- Closes the cable end of an outdoor connector by driving a ring of plastic fingers inward onto a seal. Crews tighten it by hand and then with a tool to 3.5 N·m. It must hold its setting and come off again.
- Datum: the rear face of the housing's body, 18.8 mm across, which is the nut's stop.
- Behind the datum: a male M16 × 1.5 thread to 11.3 mm, then a 14 mm flange to 12.0 mm.
- The fingers' tips end at 19.0 mm, 12.4 mm across. At the stop they must be closed to 10.3 mm.
- A cable of up to 7.4 mm leaves at the rear.
- The connector must pass a 22 mm hole.
- Sun, −40 to +85 °C, V-0. Yearly need: 2,000,000.

One moulding does the threading, wedging and gripping. It is injection moulded in black, UV-stabilised, flame-retardant PC on an unscrewing core.

The thread runs right up to a step 11.7 mm from the mouth, 0.4 mm behind the end of the male thread. There the bore drops from 16 to 14.4 mm, and 13.8 mm from the mouth a smooth cone follows, narrowing to 10.2 mm at about 21° to the axis. A cone that started at the thread's full 16 mm would trap the core, because the thread's ridges leave it only 14.4 mm to come out through. The 14.4 mm bore still clears the 14 mm flange by 0.2 mm all round, and the fingers touch the cone only further back. When the mouth lands on the body, the cone is 10.3 mm across at the finger tips, and the 1.1 mm end wall still clears them by 0.1 mm. The stop therefore sets the squeeze and takes most of the torque.

The thread's lead angle is about 2°, so friction holds it against the seal's push, and no ratchet is needed.

The outside is 19.2 mm across and 20.2 mm long. Twelve grip flutes leave 1.0 mm of wall over the thread. They start 5.5 mm from the mouth and run out in the rear taper, so they draw straight off along the axis. A 7.8 mm hole passes the cable, and its outer edge is chamfered.

The part in CadQuery (millimetres):

```python
"""Cap nut."""

from math import radians, tan
import cadquery as cq

DRAFT = 0.6
SLOPE = tan(radians(DRAFT))
EDGE = 0.3
THREAD_R = 8
PITCH = 1.5
NUT_R = 9.6
NUT_L = 20.2
NUT_TAPER_Z, NUT_END_R, NUT_BLEND, NUT_ROUND = 15.5, 7.9, 3, 3
NUT_MOUTH_R, NUT_MOUTH_L = 8.3, 0.3
FLUTES, FLUTE_FROM, FLUTE_W, FLUTE_FLOOR, FLUTE_DEPTH = 12, 5.5, 3.6, 1.2, 0.5
NUT_THREAD_L, CONE_END_R, NUT_END_WALL, CABLE_HOLE_R = 11.7, 5.1, 1.1, 3.9
CONE_R, CONE_Z = 7.18, 13.8  # no wider than the thread's ridges, so that the core can unscrew
NUT_BORE = [
    (NUT_MOUTH_R, 0), (THREAD_R, NUT_MOUTH_L), (THREAD_R, NUT_THREAD_L),
    (CONE_R, NUT_THREAD_L), (CONE_R, CONE_Z), (CONE_END_R, NUT_L - NUT_END_WALL),
    (CABLE_HOLE_R, NUT_L - NUT_END_WALL), (CABLE_HOLE_R, NUT_L - EDGE), (CABLE_HOLE_R + EDGE, NUT_L)]


def corner(point):
    return cq.selectors.NearestToPointSelector((*point, 0))


waist, end = (NUT_R - NUT_TAPER_Z * SLOPE, NUT_TAPER_Z), (NUT_END_R, NUT_L)
section = (
    cq.Sketch()
    .polygon([(NUT_R, 0), waist, end, *NUT_BORE[::-1], (NUT_R, 0)])
    .vertices(corner(waist)).fillet(NUT_BLEND).reset()
    .vertices(corner(end)).fillet(NUT_ROUND).reset()
    .vertices(corner((THREAD_R, NUT_THREAD_L))).fillet(EDGE).reset()
    .vertices(corner((CONE_R, CONE_Z))).fillet(PITCH).reset()
)
nut = cq.Workplane("XZ").placeSketch(section).revolve(360, (0, 0, 0), (0, 1, 0))

# Grip flutes, which run out in the rear taper
flute_outline = cq.Wire.makePolygon(
    [
        cq.Vector(x, y, FLUTE_FROM)
        for x, y in [
            (-FLUTE_DEPTH, -FLUTE_FLOOR / 2), (0, -FLUTE_W / 2), (1, -FLUTE_W / 2),
            (1, FLUTE_W / 2), (0, FLUTE_W / 2), (-FLUTE_DEPTH, FLUTE_FLOOR / 2)]
    ],
    close=True,
)
flute = cq.Solid.extrudeLinear(flute_outline, [], cq.Vector(-SLOPE, 0, 1) * NUT_L)
flutes = (
    cq.Workplane("XY")
    .polarArray(NUT_R, 0, 360, FLUTES)
    .eachpoint(lambda loc: flute.moved(loc))
)

result = nut.cut(flutes)
```
